We need the rear end shield of a servo motor, 10,000 a year. Datum: the housing's rear end; "ahead" is into the motor.

The housing has a 123 H7 bore and a finned 130 mm square outline, whose corner channels must stay open for the machine's screws. Four M5 tie screws at (59.3, 35.6) and its quarter turns have their heads 5 behind. Power leads cross the bore from 7.6 ahead, and potting starts 13.7 ahead.

A steel sleeve for the bearing, 51.08 outside and 17.7 long, is pressed in from ahead; it ends 7.2 behind, where a wave washer pushes with 90 N. The bearing brings 241 N radially.

The encoder sits 11 behind: a 63.8 mm round bracket with three M3 screws at radius 28.5 (0, 125, 240 degrees), and a cover with a 73 H8 bore and M4 screws at (±25, ±36). A 16 mm rotating sleeve reaches into the middle, up to 9 behind. Both outer joints are IP67, at up to 120 C.

Everything here hangs on concentric seats on two sides, so I cast the shape in A380 and turn the seats in two chuckings.

Ahead, a 7 mm spigot centres the plate and stops short of the leads. The sleeve's bore is 51 mm, 0.08 under the sleeve, in a hub with a 4 mm wall. Its floor is 3.8 mm thick, plenty for the washer's 90 N. Eight ribs, 3.6 mm thick at the root, tie the hub to the rim.

The rim is 5 mm thick and repeats the housing's outline, so screws and keys still pass along the corners. A 6 mm pad gives the encoder screws depth. From it rises a ring 4.5 mm high: its outside centres the cover and its 64 mm inside centres the bracket, both true to the bearing.

Spigot and ring each have a groove for a 1.5 mm O-ring, squeezed to 1.2. The encoder's threads are blind. A 24 mm hole clears the rotating sleeve by 4 mm all round.

CAD program (CadQuery, mm):

```python
"""Rear plate. Die-cast rear shield; the origin is the middle of the face that meets the housing."""

import math
import cadquery as cq

FRONT_SEAM = -17
HOUSING_L = 142
REAR_SEAM = FRONT_SEAM - HOUSING_L
PLATE_T = 5
PAD_H = 6
PAD_FACE = REAR_SEAM - PLATE_T - PAD_H
SQUARE = 130
HALF = SQUARE / 2
CORNER_D = 165
CHANNEL = 42.3  # from the axis to the walls of a corner channel
CHANNEL_FOOT = HALF * math.sqrt(2) - CHANNEL
GROOVE_FLOOR_R = 65.5
FIN_R, GROOVE_R, BLOCK_BEVEL = 0.6, 0.8, 2
SCREW_SIDE = [(17.3, 19.6), (21.6, 24.8), (26.8, 31)]  # grooves, from and to, across a face
FOUR_FINS = [(17.5, 20.5), (22.5, 26.7), (28.7, 33.2), (35.2, 40.3)]
TWO_FINS = [*SCREW_SIDE[:2], (26.8, 31.8)]
FACES = [([(28.2, 32.5)], [(28.2, 31)]), (FOUR_FINS, SCREW_SIDE), (TWO_FINS, SCREW_SIDE), (FOUR_FINS, SCREW_SIDE)]  # receptacle side, top, near, bottom
TIE_AT = (59.3, 35.6)
TIE_HOLE = 5.8
STOCK = 0.5
DRAFT_SIDE = 1.5
DRAFT_IN = 3
LEAD_IN, CAST_R = 0.5, 0.6
SLIP, CASE_SLIP = 0.01, 0.04  # come off the spigots of the shields, and off the encoder housing's pilot
SPIGOT_L, SPIGOT_WALL, CASE_PILOT_L = 7, 3, 4.5
RING_DEPTH = 1.2
RING_WIDTH = 2.1
RING_LAND = 1
REAR_BORE = 123
DRILL_POINT = 140
CASE_TAP = dict(d=4, pitch=0.7, thread=7, drilled=8.2)
M3_DEEP_TAP = dict(d=3, pitch=0.5, thread=7.3, drilled=8.2)
REAR_BEARING = dict(bore=20, outside=47, width=14, shoulder=28.6, land=39, ball=7.9)  # 6204-2RS C3, floating
REAR_BEARING_Z = -150
REAR_BEARING_END = REAR_BEARING_Z - REAR_BEARING["width"]
LINER_D = 51
WAVE_H = 2.2
RECESS_R = (29, 50)
RIB_T = 3.6
REAR_HUB_R, REAR_HUB_H = 29.5, 10.5
REAR_POCKET_R, REAR_POCKET_Z, REAR_FLOOR_Z, REAR_HOLE_R = 34, -7, -1, 12
REAR_RIBS, REAR_RIB_START, REAR_RIB_H = 8, 22.5, 9.5
PIN_MARKS, PIN_MARK_D, PIN_MARK_DEPTH = [(32, 50), (53.5, 24)], 4.5, 0.5
CROSS_LONG, CROSS_SIDE, CROSS_EAR, CROSS_FOOT = 40.3, 28, 29.5, 32  # outline of the pad and of the encoder housing's flange
CASE_RIB_W = 11
CASE_RIB_R = 43
CASE_SCREW_AT = (25, 36)
CASE_BORE = 73
MOUNT_D = 64
MOUNT_SCREW_R, MOUNT_SCREW_ANGLES = 28.5, (0, 125, 240)  # uneven, so that each part fits one way only
POST_D = 6.6


def turn(point, angle):
    c, s = math.cos(math.radians(angle)), math.sin(math.radians(angle))
    return (point[0] * c - point[1] * s, point[0] * s + point[1] * c, *point[2:])


def four(x, y):
    return [(x, y), (-x, y), (-x, -y), (x, -y)]


def lean(height, angle):
    return height * math.tan(math.radians(angle))


def outline(corners, path, inset=0):
    """A closed wire through corners (x, y) or (x, y, radius), drawn on the workplane path.

    Corners that run counterclockwise can be set in by inset.
    """
    for i, corner in enumerate(corners):
        before, after = cq.Vector(*corners[i - 1][:2]), cq.Vector(*corners[(i + 1) % len(corners)][:2])
        at = cq.Vector(*corner[:2])
        u, w = (at - before).normalized(), (after - at).normalized()
        bend, along = u.x * w.y - u.y * w.x, 1 + u.dot(w)
        at += cq.Vector(-u.y - w.y, u.x + w.x) * (inset / along)
        r = corner[2] if len(corner) > 2 else 0
        if r:
            r -= math.copysign(inset, bend)
        reach = r * abs(bend) / along
        start, end = at - u * reach, at + w * reach
        path = path.lineTo(start.x, start.y) if i else path.moveTo(start.x, start.y)
        if r:
            mid = at + (w - u).normalized() * (r / math.sqrt(along / 2) - r)
            path = path.threePointArc((mid.x, mid.y), (end.x, end.y))
    return path.close()


def section(corners):
    """Half a section through the axis, from corners (r, z), turned about the axis."""
    return outline(corners, cq.Workplane("XZ")).revolve(360, (0, 0, 0), (0, 1, 0))


def ring(r0, r1, z0, z1):
    return section([(r0, z0), (r1, z0), (r1, z1), (r0, z1)])


def drafted(corners, z, height, angle):
    """The outline at z extruded down, its sides leaning in by the draft angle."""
    top = outline(corners, cq.Workplane("XY", origin=(0, 0, z)))
    foot = outline(corners, cq.Workplane("XY", origin=(0, 0, z - height)), lean(height, angle))
    return cq.Workplane(obj=cq.Solid.makeLoft([foot.val(), top.val()], True))


def tapped(d, pitch, thread, drilled):
    """What drill and tap take out, from z = 0 up."""
    r, core = d / 2, (d - pitch) / 2
    return section([(0, 0), (r, 0), (r, thread), (core, thread), (core, drilled), (0, drilled + lean(core, 90 - DRILL_POINT / 2))])


def core_pin(drill, depth):
    """The tapered lead that is cast for a drilled hole, from z = 0 up."""
    r = (drill - STOCK) / 2
    return section([(0, 0), (r, 0), (r - lean(depth, 2), depth), (0, depth)])


def behind(tool, spots, z):
    """The tool at places on a face that looks to the rear."""
    return cq.Workplane("XY").newObject([tool.val().translate(cq.Vector(x, y, z)) for x, y in spots])


def spigot(d, z, way, length=SPIGOT_L):
    """The turned outline of a spigot from its end to its root at z; it points along way."""
    r, end = d / 2, z + way * length
    return [(r - LEAD_IN, end), (r, end - way * LEAD_IN), (r, z)]


def ring_groove(d, z, way):
    """An O-ring's groove in that spigot: floor, mouth, and its two flanks."""
    return d / 2 - RING_DEPTH, d / 2, z + way * RING_LAND, z + way * (RING_LAND + RING_WIDTH)


TIES = [turn(TIE_AT, 90 * k) for k in range(4)]
CASE_SCREWS = four(*CASE_SCREW_AT)
MOUNT_SCREWS = [turn((MOUNT_SCREW_R, 0), a) for a in MOUNT_SCREW_ANGLES]


def finned_corners():
    """Four faces with their grooves, each followed by a corner channel; a tie screw runs in the block before it."""
    floor = lambda s: (math.sqrt(GROOVE_FLOOR_R**2 - s**2), s, GROOVE_R)
    corners = []
    for k, (before, after) in enumerate(FACES):
        face = [(HALF, -CHANNEL, FIN_R)]
        for a, b in [*((-b, -a) for a, b in reversed(before)), *after]:
            face += [(HALF, a, FIN_R), floor(a), floor(b), (HALF, b, FIN_R)]
        edge = face.pop()[1]
        face += [(HALF - BLOCK_BEVEL, edge, FIN_R), (HALF, edge + BLOCK_BEVEL, FIN_R)]
        face += [(HALF, CHANNEL, FIN_R), (CHANNEL_FOOT, CHANNEL, GROOVE_R), (CHANNEL, CHANNEL_FOOT, GROOVE_R)]
        corners += [turn(c, 90 * k) for c in face]
    return corners


def cross_corners():
    """The pad on the rear plate, and the encoder housing's flange on it."""
    rib = CASE_RIB_W / 2
    quarter = [(CROSS_LONG, CROSS_SIDE, 1.5), (CROSS_FOOT, CROSS_SIDE, 1), (CROSS_EAR, CROSS_SIDE + CROSS_FOOT - CROSS_EAR, 1), (CROSS_EAR, CROSS_LONG, 3.5), (rib, CROSS_LONG, 1), (rib, CASE_RIB_R, 1.5)]
    half = [*quarter, *((-x, y, r) for x, y, r in reversed(quarter)), (-CROSS_LONG, rib, 1), (-CASE_RIB_R, rib, 1.5)]
    return [*half, *((x, -y, r) for x, y, r in reversed(half))]


PAD_Z = PAD_FACE - REAR_SEAM
WAVE_SEAT = REAR_BEARING_END - WAVE_H - REAR_SEAM
PLATE_SPIGOT = [(REAR_BORE / 2 - SPIGOT_WALL - 1, SPIGOT_L), *spigot(REAR_BORE - SLIP, 0, 1), (CORNER_D / 2, 0)]
PLATE_RING_GROOVE = ring_groove(REAR_BORE, 0, 1)
PLATE_BORE = [(LINER_D / 2 + LEAD_IN, REAR_HUB_H), (LINER_D / 2, REAR_HUB_H - LEAD_IN), (LINER_D / 2, WAVE_SEAT), (REAR_HOLE_R, WAVE_SEAT)]
PLATE_PILOT = [*spigot(CASE_BORE - CASE_SLIP, PAD_Z, -1, CASE_PILOT_L), (RECESS_R[1] + 2, PAD_Z)]
PLATE_PILOT_GROOVE = ring_groove(CASE_BORE, PAD_Z, -1)
PLATE_SEAT = [(MOUNT_D / 2 + LEAD_IN, PAD_Z - CASE_PILOT_L), (MOUNT_D / 2, PAD_Z - CASE_PILOT_L + LEAD_IN), (MOUNT_D / 2, PAD_Z), (REAR_HOLE_R, PAD_Z)]


def plate_casting():
    spigot_r, wall, pad, end = REAR_BORE / 2 + STOCK, REAR_BORE / 2 - SPIGOT_WALL, PAD_Z - STOCK, PAD_Z - CASE_PILOT_L
    bore_r, pilot_r, seat_r = LINER_D / 2 - STOCK, CASE_BORE / 2 + STOCK, MOUNT_D / 2 - STOCK

    # it follows the pad's outline; ribs tie the hub to the rim, and three bosses take the encoder's screws
    pocket = section([(0, REAR_FLOOR_Z), (wall - 0.5, REAR_FLOOR_Z, 1.5), (wall, REAR_HUB_H), (0, REAR_HUB_H)])
    for x, y in [
        (CROSS_LONG - RIB_T, CROSS_SIDE - RIB_T),
        (CASE_SCREW_AT[0] - CASE_TAP["d"] - 1, CROSS_LONG - RIB_T),
        (CROSS_EAR - RIB_T, CASE_SCREW_AT[1] - CASE_TAP["d"] - 1),
    ]:
        bay = [(*corner, 3) for corner in four(x, y)]
        pocket = pocket.union(drafted(bay, REAR_FLOOR_Z, REAR_FLOOR_Z - REAR_POCKET_Z, DRAFT_IN))
    pocket = (
        pocket.cut(section([(0, REAR_HUB_H), (REAR_HUB_R, REAR_HUB_H), (REAR_HUB_R + 0.7, REAR_POCKET_Z), (0, REAR_POCKET_Z)]))
        .faces("<Z")
        .edges()
        .fillet(CAST_R)
    )
    ribs = (
        cq.Workplane("XY", origin=(0, 0, REAR_POCKET_Z - 1))
        .polarArray((REAR_HUB_R + wall) / 2, REAR_RIB_START, 360, REAR_RIBS)
        .rect(wall - REAR_HUB_R + 4, RIB_T)
        .extrude(REAR_RIB_H, taper=DRAFT_IN)
    )
    posts = (
        cq.Workplane("XY", origin=(0, 0, REAR_POCKET_Z - 1))
        .pushPoints(MOUNT_SCREWS)
        .circle(POST_D / 2)
        .extrude(REAR_RIB_H, taper=DRAFT_IN)
    )
    pocket = pocket.cut(ribs).cut(posts)

    reach = CASE_RIB_R + 1
    plate = (
        drafted(finned_corners(), STOCK, PLATE_T + STOCK, DRAFT_SIDE)
        .union(drafted(cross_corners(), -PLATE_T, PAD_H + STOCK, DRAFT_SIDE))
        .edges(cq.selectors.BoxSelector((-reach, -reach, -PLATE_T - 0.1), (reach, reach, -PLATE_T + 0.1)))
        .fillet(CAST_R)
        .union(section([(seat_r - 0.2, pad), (seat_r, end), (pilot_r, end), (pilot_r + 0.2, pad)]))
        .union(section([(0, STOCK), (spigot_r + 0.2, STOCK), (spigot_r, SPIGOT_L + STOCK), (REAR_POCKET_R, SPIGOT_L + STOCK), (REAR_POCKET_R, REAR_HUB_H), (0, REAR_HUB_H)]))
        .cut(pocket)
        .cut(section([(0, REAR_HUB_H), (bore_r, REAR_HUB_H), (bore_r - 0.5, WAVE_SEAT + STOCK, 1), (REAR_HOLE_R + 0.3, WAVE_SEAT + STOCK), (REAR_HOLE_R, pad), (0, pad)]))
    )
    marks = (  # where the ejector pins push
        cq.Workplane("XY", origin=(0, 0, -PLATE_T))
        .pushPoints([spot for mark in PIN_MARKS for spot in four(*mark)])
        .circle(PIN_MARK_D / 2)
        .extrude(PIN_MARK_DEPTH, taper=15)
    )
    pin = core_pin(CASE_TAP["d"] - CASE_TAP["pitch"], CASE_TAP["thread"])
    return plate.cut(marks).cut(behind(pin, CASE_SCREWS, pad))


plate = (
    plate_casting()
    .cut(section([*PLATE_SPIGOT, (CORNER_D / 2, REAR_HUB_H), (PLATE_SPIGOT[0][0], REAR_HUB_H)]))
    .cut(ring(*PLATE_RING_GROOVE))
    .cut(section([*PLATE_BORE, (REAR_HOLE_R, REAR_HUB_H)]))
    .cut(section([*PLATE_PILOT, (PLATE_PILOT[-1][0], PLATE_PILOT[0][1])]))
    .cut(ring(*PLATE_PILOT_GROOVE))
    .cut(section([*PLATE_SEAT, (REAR_HOLE_R, PLATE_SEAT[0][1])]))
    .cut(cq.Workplane("XY").pushPoints(TIES).circle(TIE_HOLE / 2).extrude(2 * PLATE_T, both=True))
    .cut(behind(tapped(**CASE_TAP), CASE_SCREWS, PAD_Z))
    .cut(behind(tapped(**M3_DEEP_TAP), MOUNT_SCREWS, PAD_Z))
)

result = plate
```
